A landing leg of our 3.2 kg drone is a 6 mm carbon tube, and this part joins it to the underside of an arm. We use 4 a year in this hand.

Datum: middle of the arm's seat, x straight outboard, z up. The seat is a flat of 37 × 13 mm, its length turned 45° from x toward +y. Screws of 2.9 mm enter it 14.5 mm either side of the middle, along that length. The tube's axis crosses the seat's centre line 4 mm below the seat and leans 27.5° outward from vertical. The tube is glued in and must end below the seat.

In a hard landing the foot, 61 mm outboard, pushes up with 150 N and may slide. Expect wet grass and sun. A screwdriver must reach both screws from below with the leg in place. The drone's body shells, which cover the inner screw, are off then.

The load is mostly bending: where the tube leaves the flange, 150 N at 59 mm gives 8.8 N·m. An angled socket on a flat base suits filament printing, and solid PETG stands up to weather and shocks. It prints on its flange.

Printed that way, the layers lie across the pull, so the root has to be thick. A cone tapers from 18 mm at the root to 11 mm at its mouth. Where it meets the flange it is about 15 mm thick. Alone it would see 8.8 N·m / 335 mm³ = 26 MPa. The bore therefore runs on into the 8.5 mm flange, and the tube shares the bending there.

The bore is 6.3 mm for glue and holds 18 mm of tube. A small flare at its mouth takes the edge off the tube. The flange is 39 × 19 mm, with its two 3.2 mm holes clear of the cone for the screwdriver.

The part in build123d (millimetres):

```python
"""Socket A."""

import math
from build123d import *

PAD_DEPTH = 29
PAD_WIDTH = 19
TAPPING_CLEAR = 3.2
LEG_LEAN, LEG_START = 27.5, 33  # LEG_START and PAD_DEPTH count down from one level in the arm: the strut's axis crosses the seat's centre line 33 - 29 = 4 below the seat
LEG_WAY = Vector(math.sin(math.radians(LEG_LEAN)), 0, -math.cos(math.radians(LEG_LEAN)))
STRUT_D = 6
STRUT_FROM = -1
SOCKET_T = 8.5
SOCKET_SCREWS = 14.5
SOCKET_L = 17
SOCKET_ROOT_D = 18
SOCKET_D = 11
TUBE_PLAY = 0.3
UP = (Align.CENTER, Align.CENTER, Align.MIN)
FAR = 400


def block(x=(-FAR, FAR), y=(-FAR, FAR), z=(-FAR, FAR)):
    """A box between limits."""
    (x0, x1), (y0, y1), (z0, z1) = sorted(x), sorted(y), sorted(z)
    return Solid.make_box(x1 - x0, y1 - y0, z1 - z0, Plane((x0, y0, z0)))


def leg_plane(origin):
    """z runs down the strut, x outward."""
    return Plane(origin, x_dir=(-LEG_WAY.Z, 0, LEG_WAY.X), z_dir=LEG_WAY)


hand = 1

axis = leg_plane((0, 0, PAD_DEPTH - LEG_START))
screws = [(s * SOCKET_SCREWS / math.sqrt(2), hand * s * SOCKET_SCREWS / math.sqrt(2)) for s in (-1, 1)]
with BuildPart() as socket:
    with BuildSketch():
        SlotOverall(2 * SOCKET_SCREWS + 10, PAD_WIDTH, rotation=45 * hand)
    extrude(amount=-SOCKET_T)
    with Locations(axis.offset(-3).location):
        Cone(SOCKET_ROOT_D / 2, SOCKET_D / 2, SOCKET_L + 3, align=UP)
    add(block(z=(0, FAR)), mode=Mode.SUBTRACT)
    with Locations(axis.offset(STRUT_FROM).location):  # the strut runs on into the flange, so that the cone's root isn't bent alone
        Cylinder((STRUT_D + TUBE_PLAY) / 2, 2 * SOCKET_L, align=UP, mode=Mode.SUBTRACT)
    with Locations(axis.offset(SOCKET_L - 0.4).location):
        Cone((STRUT_D + TUBE_PLAY) / 2, (STRUT_D + TUBE_PLAY) / 2 + 0.5, 0.5, align=UP, mode=Mode.SUBTRACT)
    with Locations(*screws):
        Cylinder(TAPPING_CLEAR / 2, 3 * SOCKET_T, mode=Mode.SUBTRACT)

result = socket.part
```
